- Inside the steel front cover of a rice machine, this piece forms the front wall of the rice passage and keeps the feed rollers on their shafts.
- Datum: midpoint between the cover's two lower studs, on its flat inner face.
- Studs: x ±75, at heights 0 and 212. Necks 5.5 mm in diameter and 5.5 long, heads 9.3.
- Cover: flat for 169 mm of width; bottom edge at -10.
- Rollers end 5.9 mm from the cover's face and may drift forward lightly.
- Rice bears on the wall between heights 96 and 196, at 2.7 kPa or less. The cover backs it.
- It comes off by hand for washing, and sees swings of 40 °C.
- 1,500 a year.

The steel cover takes the rice's push, so this piece needs only a smooth, washable face of the right thickness. A flat PP plate, 5 mm thick and laser-cut, does that without a mould. It leaves 0.5 mm of play under the stud heads and 0.9 mm to the rollers.

The plate is 167 x 228 mm, from height -8 to 220, and so overlaps the rice zone at both ends. It hangs on the upper studs in keyholes: lifted 12 mm, the heads pass through 10 mm holes. The lower studs stand in slots that are open at the bottom, so the same lift frees them.

All slots are 6.5 mm wide, 0.5 more than the neck on each side. PP grows about 0.15 mm per metre and degree, so over 75 mm and 40 °C it moves 0.45 mm. The plate stays free and doesn't bow toward the rollers.

The part in CadQuery (millimetres):

```python
"""Cover liner. It hangs on the upper studs, in keyholes; the lower studs stand in open slots.

Drawn lying: y is the height above the lower studs plus 113, and the face at z = 5 lies against the cover.
"""

import cadquery as cq

SIDES = (-1, 1)
FRONT_BOTTOM = 103
LINER_STUDS = [(s * 75, z) for s in SIDES for z in (113, 325)]
LINER = 5
LINER_HALF = 83.5
LINER_NECK = 5.5
LINER_HEAD = 9.3
LINER_LIFT = 12

lower, upper, width = LINER_STUDS[::2], LINER_STUDS[1::2], LINER_NECK + 1
bottom, top = FRONT_BOTTOM + 2, upper[0][1] + 8

liner = (
    cq.Workplane("XY")
    .box(2 * LINER_HALF, top - bottom, LINER, centered=(True, False, False))
    .translate((0, bottom, 0))
    .edges("|Z")
    .fillet(3)
)
liner = (
    liner.cut(
        cq.Workplane("XY")
        .pushPoints([(x, z - LINER_LIFT / 2 - 0.5) for x, z in upper])
        .slot2D(LINER_LIFT + width, width, 90)
        .extrude(LINER, both=True)
    )
    .cut(
        cq.Workplane("XY")
        .pushPoints([(x, z - LINER_LIFT) for x, z in upper])
        .circle((LINER_HEAD + 0.7) / 2)
        .extrude(LINER, both=True)
    )
    .cut(
        cq.Workplane("XY")
        .pushPoints([(x, z - 5) for x, z in lower])
        .slot2D(22, width, 90)
        .extrude(LINER, both=True)
    )
)

result = liner
```
